One removable pin holds the fixed end of a hydraulic cylinder in a log splitter's beam. It comes out when the cylinder is serviced.

Distances are from the beam's middle plane, the same on both sides:

- Cylinder's eye: two cheeks, from 25 to 40 mm.
- Beam walls: from 42 to 58 mm.
- All four holes are 27.8 mm and in line.
- A hose passes outside one wall, 28 mm from its outer face, and can be taken off for service. The other side is open.

Load: 119 kN along the beam at a stall and 78 kN the other way, alternating with each stroke. The pin must not work loose or turn its way out. It lives outdoors, with hand tools for service. 2,000 a year.

The holes call for a 27 mm shank, so strength has to come from the steel. Taking each half of the load at mid-cheek and mid-wall, the lever is 17.5 mm, and bending is 59,500 × 17.5 / 1,932 = about 540 MPa. Shear adds 104 MPa. I choose 42CrMo4, hardened and tempered, which yields at 650 MPa or more as 41 mm bar.

The pin is turned from 41 mm hexagon bar, so the head needs no separate piece. The head is 17 mm high and sits on a 4 mm washer. It goes on the hose's side, where it leaves 7 mm; the hose has to come off before the pin is drawn.

Under the head the pin is 150 mm long. The first 120 mm are plain, so both walls bear on full shank and not on thread. The last 30 mm are M27 for a castle nut. A 5 mm cross hole 142 mm from the head takes a split pin, which stops the nut from backing off under reversing load.

The part in CadQuery (millimetres):

```python
"""Anchor pin. Its axis is z; the origin lies under the head, 62 mm from the beam's middle plane, and the shank runs towards -z."""

import math

import cadquery as cq

BEAM_W = 116
ANCHOR_D = 27
ANCHOR_L, ANCHOR_HEAD, ANCHOR_AF, ANCHOR_WASHER, ANCHOR_NUT = 150, 17, 41, 4, 14  # ANCHOR_NUT: the height under its crown
ANCHOR_OUT = [(ANCHOR_D - 4, -ANCHOR_L), (ANCHOR_D, 2 - ANCHOR_L), (ANCHOR_D, 0)]
ANCHOR_CROWN = [(50, ANCHOR_HEAD - 3), (ANCHOR_AF - 1, ANCHOR_HEAD)]
ANCHOR_COTTER, ANCHOR_SPLIT = 2 * ANCHOR_WASHER + BEAM_W + ANCHOR_NUT + 4, 5


def turned(outside):
    """A round piece along z."""
    points = [(0, outside[0][1]), *[(d / 2, z) for d, z in outside], (0, outside[-1][1])]
    return cq.Workplane("XZ").polyline(points).close().revolve(360, (0, 0), (0, 1))


head = (
    cq.Workplane("XY")
    .polygon(6, ANCHOR_AF / math.cos(math.pi / 6))
    .extrude(ANCHOR_HEAD)
    .intersect(turned([(50, -ANCHOR_L), *ANCHOR_CROWN]))
)
cotter_hole = (
    cq.Workplane("XZ", origin=(0, 0, -ANCHOR_COTTER))
    .circle(ANCHOR_SPLIT / 2)
    .extrude(ANCHOR_D, both=True)
)

result = turned(ANCHOR_OUT).union(head).cut(cotter_hole)
```
